- Stiffens the front flap of a robot's 2 mm steel side skirt. The flap hangs down ahead of the wheel arch and carries a plastic guard that takes glancing knocks from stems and pipe ends.
- Datum is the flap's lower front corner; sizes run back, then up.
- The flap's front edge rises to 160, then slopes back to (59, 270). Its arch edge stands at 134 back up to 155, then slopes to (164, 213).
- The guard's two 3.5 × 9.5 mm tapping screws enter from inside at (120, 30) and (120, 120). Their heads are 6.7 wide and 2.9 high.
- M5 cover screws pass through at (51.5, 226) and (26.5, 180).
- A frame tube fills the space from 64 back and 228 up.
- The deck's front lip lies against the skirt's inside, behind the sloping edge, and comes down to 250 up.
- The bumper's end moves 7 mm inside the skirt's inner face, as far as 50 back and 132 up, and nothing may touch it.
- 120 a year; the tumbler takes 300 mm.

Along the front edge only 7 mm lie between skirt and bumper, so a folded stiffener has no room there. A flat plate does: 4 mm S235, welded to the skirt's inside, makes the flap 6 mm thick and leaves 3 mm to the bumper.

Clamped on this plate, the guard's 9.5 mm screws would reach only 3.5 mm into the guard. They therefore pass through 8 mm holes in the plate and clamp on the skirt alone, which leaves 7.5 mm for the guard, with their 2.9 mm heads sunk inside the 4 mm.

The outline follows the flap's front edge and stays 2 mm inside its bottom and arch edges. Its top ends at 247 mm, below the deck's lip, and steps down to 226 mm, which passes 2 mm under the frame tube. The cover screws get 5.5 mm holes. At 162 × 245 mm, the laser-cut plate still fits the tumbler.

CAD program (build123d, mm):

```python
"""Front doubler.

x runs forward from the deck's rear edge (the robot's y) and y up from the floor (its z); the flap's lower front corner lies at (1159, 120).
"""

import math
from build123d import *

X, Y, Z = Vector(1, 0, 0), Vector(0, 1, 0), Vector(0, 0, 1)
CLEAR = {3: 3.4, 4: 4.5, 5: 5.5, 6: 6.6, 8: 9, 10: 11}
DECK_L = 1100
DECK_Z = 390
BELLY_Z = 120
REAR_RUN, REAR_DROP = 55, 153
FRONT_RUN, FRONT_DROP = 59, 110
DECK_LIP = 22
REAR_ARCH = [(-8, BELLY_Z, 3), (-8, 275, 8), (25, 305, 8), (255, 305, 8), (280, 243, 8), (280, BELLY_Z, 3)]
FRONT_ARCH = [(697, BELLY_Z, 3), (697, 234, 8), (758, 333, 8), (995, 333, 8), (1025, 275, 8), (1025, BELLY_Z, 3)]
GUARD_FOOT, GUARD_SCREW_EDGE, GUARD_SCREW_IN = 125, 25, 14
GUARDS = {"rear": (47, 120, 4, 15), "front": (110, 140, 4, 35)}  # length, height, thin end, thick end
DOUBLER_T = 4
DOUBLER_TOP = 346
DOUBLER_IN = 2
GUARD_HEAD_WAY = 8
END_NUT_IN = 14
RAIL_FLANGE_S = (126, 154)
FRONT_NUTS_S = (42, 95)


def outline(corners):
    """A face through the corners (u, v) or (u, v, radius)."""
    points, turns, edges = [Vector(c[0], c[1]) for c in corners], [], []
    for k, (p, c) in enumerate(zip(points, corners)):
        a, b = (points[k - 1] - p).normalized(), (points[(k + 1) % len(points)] - p).normalized()
        r, half = c[2] if len(c) > 2 else 0, math.radians(a.get_angle(b)) / 2
        turns.append((p + a * (r / math.tan(half)), p + (a + b).normalized() * (r / math.sin(half) - r), p + b * (r / math.tan(half))) if r else (p,))
    for turn, following in zip(turns, turns[1:] + turns[:1]):
        if len(turn) == 3:
            edges.append(Edge.make_three_point_arc(*turn))
        if (following[0] - turn[-1]).length > 1e-6:
            edges.append(Edge.make_line(turn[-1], following[0]))
    face = Face(Wire(edges))
    return face if face.normal_at().Z > 0 else -face


def facing(at, z=Z, x=None):
    """The place at a point whose z axis runs along z."""
    return Location(Plane(origin=at, z_dir=z, x_dir=x or (Y if abs(Vector(z).normalized().X) > 0.9 else X)))


def holes(d, points, axis=Z, depth=None):
    with Locations(*[facing(p, axis) for p in points]):
        Hole(d / 2, depth)


REAR_FACE = facing((0, 0, DECK_Z), (0, -REAR_DROP, REAR_RUN), X)
FRONT_FACE = facing((0, DECK_L, DECK_Z), (0, FRONT_DROP, FRONT_RUN), -X)


def spot(frame, *p):
    return (frame * Pos(*p)).position


def end_nuts(end):
    """The screws that tie the light rail or the front cover to a skirt, as (y, z)."""
    spots = [spot(REAR_FACE, 0, -sum(RAIL_FLANGE_S) / 2, -END_NUT_IN)] if end == "rear" else [spot(FRONT_FACE, 0, -s, -END_NUT_IN) for s in FRONT_NUTS_S]
    return [(p.Y, p.Z) for p in spots]


GUARD_Y = {"rear": REAR_ARCH[0][0], "front": FRONT_ARCH[-1][0]}
GUARD_SCREWS = {end: [(GUARD_Y[end] + way * GUARD_SCREW_IN, GUARD_FOOT + z) for z in (GUARD_SCREW_EDGE, GUARDS[end][1] - GUARD_SCREW_EDGE)] for end, way in (("rear", -1), ("front", 1))}


def doubler(end, corners):
    """It lies inside the skirt, flush with its end; the heads of the guard's screws sink into it."""
    with BuildPart() as plate:
        extrude(outline(corners), DOUBLER_T / 2, both=True)
        holes(CLEAR[5], end_nuts(end))
        holes(GUARD_HEAD_WAY, GUARD_SCREWS[end])
    return plate.part


top, low, edge, (y, z, r) = spot(FRONT_FACE, 0, -DECK_LIP - 4), BELLY_Z + DOUBLER_IN, FRONT_ARCH[-1][0] + DOUBLER_IN, FRONT_ARCH[-3]
arch = [(edge, low, 3), (edge, FRONT_ARCH[-2][1], 10), (y + DOUBLER_IN, z, 10), (y + DOUBLER_IN, DOUBLER_TOP, 3)]
nose = DECK_L + FRONT_RUN

result = doubler("front", [(top.Y, top.Z), (nose, DECK_Z - FRONT_DROP, 4), (nose, low, 3), *arch, (DECK_L, DOUBLER_TOP, 3), (DECK_L, top.Z, 3)])
```
